A field robot's wheel post is guided by two equal, parallel links. Each swings between 24 and 7 degrees below level, in dust and mud.

Datum: the frame pivot; x along the link, in mm.

- x = 0: a 16 mm shoulder screw between two plates, 90 apart. The link turns on two flanged bushes, 18 outside, 16 long, with 1 mm flanges.
- x = 230: the wheel post, 60 wide, with a 1 mm bush flange on each side and a nose of 20 radius round the pivot. Its 16 mm screw is fixed in the link. The post enters from the end.
- x = 140: in the lower place, the eye of an upright damper, 61.9 wide with its spacers, on a 16 mm screw fixed in the link. Its 58 mm spring seat starts 22 above the eye's centre and dips about 9 mm into the sloping link. In the upper place there is no eye: the same damper's spring, 56 across with a 58 mm collar, passes upright through the link.
- Loads: up to 5.4 kN sideways at the post, and 4.1 kN from the damper.
- 80 a year, for upper and lower places.

The sideways load wants a wide link, and post and damper want to stand inside it. So I mill a frame from one bar of tempered 42CrMo4 steel, 87.5 wide and 36 high, which leaves 0.5 mm of play between the plates with the bush flanges on.

The fork and two windows are 62.4 wide, so each side bar is 12.5 thick. The worst place is the end of the 90 mm damper window: half of 5.4 kN on 45 mm bends a bar by 129 MPa, the link's own bending adds about 15, and the damper's 4.1 kN up to 28. These 172 MPa are below even the 240 or so at which aluminium 6061-T6 yields, and 9 mm corners ease the peaks.

But ruts repeat the side load, and its 144 MPa is half as much again as the 97 or so that 6061-T6 stands over 500 million reversals. An aluminium link could crack at the window's corners in long service. The steel stands about 300 MPa, twice the load's 144. It makes each link 3 kg, 2 more than in aluminium, and needs paint against rust. The bores and a 30 mm circle round each of their mouths are masked and greased instead, since the post has only 0.4 mm of play in the fork.

The fork starts at x = 202, 8 mm behind the post's nose, and its mouth flares to lead the post in. The frame bore is 18 for the bushes; the others are 16. All are reamed in one set-up, since they must be parallel.

The model, in CadQuery:

```python
"""Suspension link, of tempered 42CrMo4 steel. Along X from the frame pivot to the fork that takes the post; the damper stands in the long window."""

import cadquery as cq

LEAD_IN = 0.8
BUSH_BORE = 16
BUSH_D = 18
FORK = 62.4  # room for the post with the flanges of its bushes
LINK_LENGTH = 230
LINK_W = 87.5
LINK_H = 36
LINK_BEVEL = 7
LINK_WINDOWS, LINK_FORK, LINK_CORNER = [(28, 80), (94, 184)], 202, 9
DAMPER_ON_LINK = 140


def link_openings():
    """The windows, and the fork, whose mouth flares to lead the post in."""
    half, mouth = FORK / 2, LINK_LENGTH + LINK_H / 2 - 3
    jaw = [(LINK_FORK, -half), (mouth, -half), (mouth + 30, -half - 10)]
    fork = (
        cq.Workplane("XY")
        .polyline(jaw + [(x, -y) for x, y in reversed(jaw)])
        .close()
        .extrude(LINK_H, both=True)
        .edges("|Z and <X")
        .fillet(LINK_CORNER)
    )
    windows = [
        cq.Workplane("XY", origin=((x0 + x1) / 2, 0, 0))
        .box(x1 - x0, FORK, 2 * LINK_H)
        .edges("|Z")
        .fillet(LINK_CORNER)
        for x0, x1 in LINK_WINDOWS
    ]
    return windows + [fork]


link = (
    cq.Workplane("XY", origin=(LINK_LENGTH / 2, 0, 0))
    .box(LINK_LENGTH + LINK_H, LINK_W, LINK_H)
    .edges("|Y")
    .chamfer(LINK_BEVEL)
)
for opening in link_openings():
    link = link.cut(opening)

side = cq.Workplane("XZ", origin=(0, -LINK_W / 2, 0))
for x, diameter in ((0, BUSH_D), (DAMPER_ON_LINK, BUSH_BORE), (LINK_LENGTH, BUSH_BORE)):
    link = link.copyWorkplane(side).pushPoints([(x, 0)]).hole(diameter)
link = link.faces("<Y or >Y").edges("%CIRCLE").chamfer(LEAD_IN)

result = link
```
